A servo motor's shaft carries its rotor at up to 6,000 rpm and 79.7 Nm, with a belt pulling 2,000 N at the middle of the output end. Measure rearward from the shoulder of that end, which is 32 k6, plain, 58 mm long, with an M10 centre thread. A rubber lip seal for 35 mm sits from 3 to 10 mm. A 35 × 72 × 17 bearing follows from 15 to 32 mm and must be held both ways; it is fitted from the front. The laminated core, bore 45 mm, spans 52 to 168 mm and is driven by an 8 × 7 × 110 key. A brass ring with a 42 mm bore, 6 mm thick, grips at each end of it. A 25 × 52 × 15 bearing spans 188 to 203 mm. An encoder with a 12 mm blind hollow shaft takes the stretch from 207 to 222 mm and is held by a central M5 screw. The maker builds 3,000 a year.

Bearing seats and a 6,000 rpm rotor call for grinding between centres, so the shaft is turned from C45 and ground on its seats and where the seal runs.

The belt bends it most at the front bearing: 2,000 N × 52.5 mm = 105 Nm. The weakest section is the 33 mm circlip groove just ahead of it: 2,000 N × 44 mm there is about 25 MPa, with 11 MPa of torsion at peak. The standard end and the bearings set the diameters, not strength.

The seal track is 34.85 mm, so the bearing slides over it without scratching it. At 6,000 rpm it runs under the lip at π × 0.03485 m × 100/s = 10.9 m/s. Above 4 m/s a lip seal needs a track of 55 HRC, and C45 that is only turned and ground is far softer: the lip would wear a groove in it and leak. So the stretch from 2 to 11 mm is induction hardened to at least 55 HRC before it is ground, which C45 allows. It ends 2.4 mm short of the circlip groove, and costs each shaft one more step between turning and grinding. A shoulder behind the bearing and a circlip groove in front hold the inner ring.

The core seat is 44.95 mm, which leaves a film for retaining compound beside the key. The ring seats are 42.08 mm, a press fit of 0.08 mm. At peak the key sees 79.7 / 0.0225 = 3,540 N.

CAD program (build123d, mm):

```python
"""Shaft. Z = 0 is the shoulder of the output end, which points to +Z: stations measured rearward are negative here."""

from math import radians, tan
from build123d import *

PITCH = {3: 0.5, 4: 0.7, 5: 0.8, 6: 1, 10: 1.5}
FRONT_BEARING, FRONT_BEARING_Z = (35, 72, 17), -32  # 6207
SHEET_T, SHEETS, STACK_Z = 0.5, 232, -52
STACK_L = SHEET_T * SHEETS
STACK_MID_Z, STACK_END_Z = STACK_Z - STACK_L / 2, STACK_Z - STACK_L
SHAFT_END_D, SHAFT_END_L = 32, 58  # ISO 775 shaft end, short series, k6
CENTRE_THREAD_L, CENTRE_SINK_D = 22, 15  # DIN 332 centre hole M10
SEAL_TRACK_D = 34.85  # within the seal's 35 h11; the bearing passes over it without touching. Induction hardened to at least 55 HRC from z = -2 to -11, then ground
CLIP_GROOVE_D = 33
CLIP_GROOVE_W = 1.6
RING_SEAT_D, CORE_SEAT_D, REAR_NECK_D, STUB_D = 42, 45, 32, 12
RING_SEAT_END_Z, REAR_JOURNAL_END_Z, STUB_END_Z, STUB_THREAD_L = -176, -204, -222, 14
UNDERCUT_W, UNDERCUT_DEPTH = 2, 0.3
KEY_W = 8
KEY_L = 110
KEY_DEPTH = 4
KEYWAY_W = KEY_W - 0.03  # P9
END_RING_PRESS = 0.08
REAR_BEARING, REAR_BEARING_Z = (25, 52, 15), -203  # 6205
DOWN = (Align.CENTER, Align.CENTER, Align.MAX)
CUT = Mode.SUBTRACT


def outline(corners, plane=Plane.XY):
    """A sketch through corners (x, y) or (x, y, radius)."""
    area = sum(a[0] * b[1] - a[1] * b[0] for a, b in zip(corners, corners[1:] + corners[:1]))
    with BuildSketch() as sketch:
        Polygon(*[c[:2] for c in (corners if area > 0 else corners[::-1])], align=None)
        for x, y, *radius in corners:
            if radius:
                fillet(sketch.vertices().sort_by_distance((x, y, 0))[0], radius[0])
    return plane * sketch.sketch


def half_section(corners):
    """A sketch of (radius, z) corners, to be revolved about Z."""
    return outline(corners, Plane.XZ)


def drilled(thread_l, size):
    """Depth of the core hole under a blind thread."""
    return thread_l + 3 * PITCH[size]


def blind_hole(size, thread_l, depth=None, flat=False):
    """The room of a tapped hole that runs from z = 0 toward -Z: thread, core hole and drill point."""
    core, depth = (size - PITCH[size]) / 2, depth or drilled(thread_l, size)
    with BuildPart() as hole:
        revolve(half_section([(0, 0), (size / 2, 0), (size / 2, -thread_l), (core, -thread_l), (core, -depth), (0, -depth - (0 if flat else core * tan(radians(20))))]), Axis.Z)
    return hole.part


FRONT_SEAT_Z = FRONT_BEARING_Z + FRONT_BEARING[2]
FRONT_JOURNAL_R = FRONT_BEARING[0] / 2
REAR_SHOULDER_Z = REAR_BEARING_Z + REAR_BEARING[2]
SHAFT_STEPS = [  # diameter, from, to, chamfer at the open end
    (SHAFT_END_D, SHAFT_END_L, 0, 1),
    (SEAL_TRACK_D, 0, FRONT_SEAT_Z, 0.3),
    (FRONT_BEARING[0], FRONT_SEAT_Z, FRONT_BEARING_Z, 0.05),
    (RING_SEAT_D + END_RING_PRESS, FRONT_BEARING_Z, STACK_Z, 0.5),
    (CORE_SEAT_D - 0.05, STACK_Z, STACK_END_Z, 0.3),
    (RING_SEAT_D + END_RING_PRESS, RING_SEAT_END_Z, STACK_END_Z, 0.5),
    (REAR_NECK_D, REAR_SHOULDER_Z, RING_SEAT_END_Z, 0.5),
    (REAR_BEARING[0], REAR_JOURNAL_END_Z, REAR_SHOULDER_Z, 0.8),
    (STUB_D - 0.01, STUB_END_Z, REAR_JOURNAL_END_Z, 0.5)]
CORE_STEP = 4
UNDERCUTS = [SHAFT_STEPS[k] for k in (2, 3, 5, 7)]  # run-outs for the grinding wheel


def shaft_profile(steps):
    """Corners from an end of the shaft toward its middle."""
    return [c for d, start, end, edge in steps for c in ((d / 2 - edge, start), (d / 2, start + (edge if end > start else -edge)), (d / 2, end))]


core_r = SHAFT_STEPS[CORE_STEP][0] / 2
front, rear = shaft_profile(SHAFT_STEPS[:CORE_STEP + 1])[:-1], shaft_profile(SHAFT_STEPS[:CORE_STEP:-1])
with BuildPart() as shaft:
    revolve(half_section([(0, SHAFT_END_L), *front, (core_r, STACK_END_Z + 0.3), (core_r - 0.3, STACK_END_Z), *rear[::-1], (0, STUB_END_Z)]), Axis.Z)
    for d, start, end, _ in UNDERCUTS:
        far = end + (UNDERCUT_W if start > end else -UNDERCUT_W)
        revolve(half_section([(d / 2 - UNDERCUT_DEPTH, end), (d / 2 + 1, end), (d / 2 + 1, far), (d / 2 - UNDERCUT_DEPTH, far)]), Axis.Z, mode=CUT)
    revolve(half_section([(CLIP_GROOVE_D / 2, FRONT_SEAT_Z), (FRONT_JOURNAL_R + 1, FRONT_SEAT_Z), (FRONT_JOURNAL_R + 1, FRONT_SEAT_Z + CLIP_GROOVE_W),
                          (CLIP_GROOVE_D / 2, FRONT_SEAT_Z + CLIP_GROOVE_W)]), Axis.Z, mode=CUT)
    with BuildSketch(Plane((CORE_SEAT_D / 2 - KEY_DEPTH, 0, STACK_MID_Z), x_dir=(0, 0, 1), z_dir=(1, 0, 0))):
        SlotOverall(KEY_L, KEYWAY_W)
    extrude(amount=KEY_DEPTH, mode=CUT)
    with Locations((0, 0, SHAFT_END_L)):
        add(blind_hole(10, CENTRE_THREAD_L), mode=CUT)
        Cone(0, CENTRE_SINK_D / 2, CENTRE_SINK_D / 2 / tan(radians(30)), align=DOWN, mode=CUT)
    with Locations(Location((0, 0, STUB_END_Z), (180, 0, 0))):
        add(blind_hole(5, STUB_THREAD_L), mode=CUT)
        Cone(0, 3.25, 3.25 / tan(radians(30)), align=DOWN, mode=CUT)

result = shaft.part
```
